Please design the seal between the robot base and its rear connector panel. Coolant splashes this side, and the base must pass IP67.

Measure from the centre of the base's window, which is 92 mm wide and 116 mm high with 8 mm corners. Round it runs a rebate, 0.8 mm deep, whose outer edge is 99.2 × 123.2 mm with 11.6 mm corners. The flat panel, 4.76 mm thick, is pulled down metal to metal on the face outside the rebate; it also earths there, so the seal must not hold it off. Six M4 screws do this: four on a 106 × 130 mm rectangle and two at mid-height, 53 mm to each side.

The panel comes off now and then for service. We need 800 a year.

The panel has to touch the base, so the seal must live wholly in the 0.8 mm rebate. I make it a flat ring of closed-cell foam, 1.2 mm thick. The closed panel squeezes it by 0.4 mm, a third of its height, and the rebate's depth sets that squeeze however hard the screws are turned. The EPDM foam planned for the arm's gaskets will not do here: it swells and softens in the oil that most coolants carry. So I have this ring cut from closed-cell nitrile (NBR) foam of the same thickness, which withstands that oil.

The ring is 98.8 × 122.8 mm outside and 92.6 × 116.6 mm inside, so it is 3.1 mm wide. That leaves 0.2 mm to the rebate's outer wall, enough to drop it in without stretching, and keeps its inner edge 0.3 mm back from the window.

All six screws lie outside the ring, so it needs no holes and no screw can leak past it. A steel-rule die cuts it from sheet in one stroke. The die is cheap enough for 800 a year, and a moulded seal would gain nothing in a flat rebate.

The model, in build123d:

```python
"""Panel gasket."""

from build123d import *

GASKET = 1.2  # closed-cell nitrile (NBR) foam: EPDM swells in the coolant's oil
GASKET_WEB = 3
REBATE = 3.6
PANEL_WINDOW = (92, 116)


def box_outline(u0, u1, v0, v1, corner=0):
    with BuildSketch() as outline:
        with Locations(((u0 + u1) / 2, (v0 + v1) / 2)):
            Rectangle(u1 - u0, v1 - v0)
        if corner:
            fillet(outline.vertices(), corner)
    return outline.sketch


def centred(size, corner=0):
    return box_outline(-size[0] / 2, size[0] / 2, -size[1] / 2, size[1] / 2, corner)


def window_outline(lap=0):
    return centred([side + 2 * lap for side in PANEL_WINDOW], 8 + lap)


outline = window_outline(REBATE - 0.2)
opening = window_outline(REBATE - 0.3 - GASKET_WEB)
thick = GASKET

with BuildPart() as sheet:
    with BuildSketch():
        add(outline)
        add(opening, mode=Mode.SUBTRACT)
    extrude(amount=thick)

result = sheet.part
```
